A robot's low rail is a long trough with a cover, both aluminium extrusions 200 mm wide. This part closes the end and anchors the drive belt. Measure y from the rail's centre line and z from its underside.

The closed rail is 96 mm high, with 4 mm radii on its upper edges. The trough has M6 threaded ports at y = ±66, z = 12; the cover has them at y = ±66, z = 87. Inside, 10 mm from the end, stands the belt's idler fork. Its back is a flat face from y = 37 to 67 and z = 21 to 59, with an M6 thread at y = 52, z = 44. Through your part a fitter must draw the fork outwards, then lock it so that it can't creep. The belt pulls with up to 400 N.

Drips and ethanol reach the outside. Keep within 40 mm along the rail. The same part should fit both ends; 120 a year.

At 120 a year a plate milled from 6061 needs no tooling, and powder coating stands the wiping. The outline is the rail's own, 200 x 96 mm with 4 mm upper corners, so it closes the whole end.

It is 28 mm thick. Four 6.6 mm holes match the ports, with counterbores 7 mm deep so that M6 heads are sunk. A fifth such hole at y = 52, z = 44 takes the screw that draws the fork outwards. The belt's pull then presses the cap against the ends of the extrusions instead of loading its four screws.

For the lock, a set screw pushes against the fork's back, 10.5 mm above the tension screw. Its M4 thread, about 11 mm long, is tapped from the inner side. The outer part is a plain 4.5 mm hole, through which a hex key reaches it. On the far end of the rail the tension and lock holes stay empty.

The part in FreeCAD (millimetres):

```python
"""Rail cap."""

import FreeCAD as App
import Part
from FreeCAD import Vector

RAIL_W = 200
RAIL_H = 96
CAP_T = 28
GUIDE_Z = 21
PORT_Y = 66
PORT_Z = (12, 87)
BELT_V = 52
AXLE_W = 23
JACK_W = 33.5
X = Vector(1, 0, 0)
SIDES = (-1, 1)
COARSE = {3: 0.5, 4: 0.7, 5: 0.8, 6: 1, 8: 1.25}
CORE, CLEAR = {3: 2.5, 4: 3.3, 5: 4.2, 6: 5, 8: 6.8}, {3: 3.4, 4: 4.5, 5: 5.5, 6: 6.6}


def holes(places, along, d, depth, **kind):
    return [dict(at=Vector(*at), along=along, d=d, depth=depth, **kind) for at in places]


def passing(places, along, m, depth, **kind):
    return holes(places, along, CLEAR[m], depth + 3, **kind)


def tapped(places, along, m, length):
    return holes(places, along, CORE[m], length + 3 * COARSE[m] + 0.3 * CORE[m], tap=m, tap_depth=length)


def drill(shape, table):
    """Cuts a table of holes; depth reaches to the drill's point, threads are plain."""
    for h in table:
        at, along = h["at"], h["along"]
        r = h["d"] / 2
        wall = h["depth"] - 0.6 * r
        tool = Part.makeCylinder(r, wall, at, along)
        extras = [Part.makeCone(r, 0, 0.6 * r, at + along * wall, along)]
        if "tap" in h:
            extras.append(Part.makeCylinder(h["tap"] / 2, h["tap_depth"], at, along))
        elif "counterbore" in h:
            extras.append(Part.makeCylinder(h["counterbore"][0] / 2, h["counterbore"][1], at, along))
        shape = shape.cut(tool.multiFuse(extras))
    return shape


CAP_SCREWS = passing([(-CAP_T, s * PORT_Y, z) for s in SIDES for z in PORT_Z], X, 6, CAP_T, counterbore=(11, 7))
CAP_TENSION = passing([(-CAP_T, BELT_V, GUIDE_Z + AXLE_W)], X, 6, CAP_T, counterbore=(11, 7))
CAP_KEY_WAY = passing([(-CAP_T, BELT_V, GUIDE_Z + JACK_W)], X, 4, 15)
CAP_JACK = tapped([(0, BELT_V, GUIDE_Z + JACK_W)], -X, 4, 13)

part = Part.makeBox(CAP_T, RAIL_W, RAIL_H, Vector(-CAP_T, -RAIL_W / 2, 0))
top_edges = [e for e in part.Edges
             if e.BoundBox.ZMin > RAIL_H - 0.01 and e.BoundBox.XLength > CAP_T - 0.01]
part = part.makeFillet(4, top_edges)
part = drill(part, CAP_SCREWS + CAP_TENSION + CAP_KEY_WAY + CAP_JACK)

result = part.removeSplitter()
Part.show(result)
```
